The magnets of a six-pole motor need an iron core that places them and carries their flux. Three equal cores, each 40 mm long, sit end to end on the shaft.

The shaft seat is 35.06 mm. At the middle of each core's length a 5 mm pin stands 2 mm out of the shaft and sets the core's angle. Six magnets, each covering 52°, are glued on each core; they are 67.1 mm inside and 81 mm outside and give 0.38 T in the air gap. They must sit within half a degree.

Peak torque is 29 Nm for the three together, at up to 3,000 rpm, so balance matters. The field turns with the core. With 2,500 motors a year, that makes 7,500 cores.

As the field doesn't change in the core, it needn't be laminated. A ring of constant section can be pressed and sintered, and 7,500 a year carry the tool. Only the bore is finished, to 35.02.

The body is 67 across. Six ribs, 4.4 wide and 2 high, fill the 8° gaps between magnets with about 0.14 mm to spare on each side, or 0.24°.

Two opposite keyways, 5.1 wide, pass the pin. One would do, but two keep the ring in balance and let it go on either way round. The pin only sets the angle: 9.7 Nm a ring needs about 1 MPa of contact pressure at a friction of 0.12, and the 0.04 shrink gives far more. Even behind a keyway 13.5 mm of iron remain, which could carry half a pole's flux at about 0.5 T.

The part in build123d (millimetres):

```python
"""Rotor ring."""

from build123d import *

LEAD_IN = 0.5
SHEET_T = 0.5
SHEETS = 240
STACK_L = SHEETS * SHEET_T
POLES = 6
CORE_D = 67
CORE_BORE = 35
CORE_RINGS = 3
RING_L = STACK_L / CORE_RINGS
POLE_RIB_W, POLE_RIB_H, RING_GRIP = 4.4, 2, 0.04  # the ribs place the magnets within 0.25 degrees; the rings are shrunk on
KEYWAY_W, KEYWAY_R = 5.1, 20
CORE_GRIP = 0.06


def figure(points, plane=Plane.XY):
    """A closed outline through (u, v), with a corner radius where a third number stands."""
    with BuildSketch(plane) as sketch:
        with BuildLine():
            Polyline([p[:2] for p in points], close=True)
        make_face()
        for u, v, radius in (p for p in points if len(p) == 3):
            fillet(sketch.vertices().sort_by_distance((u, v, 0))[0], radius)
    return sketch.sketch


def half_section(profile):
    return figure([(d / 2, *rest) for d, *rest in profile], Plane.XZ)


def mouth(d, face, floor, lead=LEAD_IN):
    """A bore from its chamfered mouth to its floor."""
    return [(d + 2 * lead, face), (d, face + lead * (1 if floor > face else -1)), (d, floor)]


RING_BORE = CORE_BORE + CORE_GRIP - RING_GRIP
RING_HOLE = [*mouth(RING_BORE, RING_L, LEAD_IN), (RING_BORE + 2 * LEAD_IN, 0)]


def ring_outline():
    """The core with a rib between each two poles."""
    with BuildSketch() as sketch:
        Circle(CORE_D / 2)
        with PolarLocations(CORE_D / 2, POLES, start_angle=180 / POLES):
            RectangleRounded(2 * POLE_RIB_H, POLE_RIB_W, 0.5)
    return sketch.sketch


def ring_keyways():
    """Two, so that the ring is in balance and fits either way round."""
    with BuildSketch() as sketch:
        RectangleRounded(2 * KEYWAY_R, KEYWAY_W, 0.5)
    return sketch.sketch


with BuildPart() as part:
    extrude(ring_outline(), RING_L, dir=(0, 0, 1))
    revolve(half_section([(0, RING_L), *RING_HOLE, (0, 0)]), Axis.Z, mode=Mode.SUBTRACT)
    extrude(ring_keyways(), RING_L, dir=(0, 0, 1), mode=Mode.SUBTRACT)

result = part.part
```
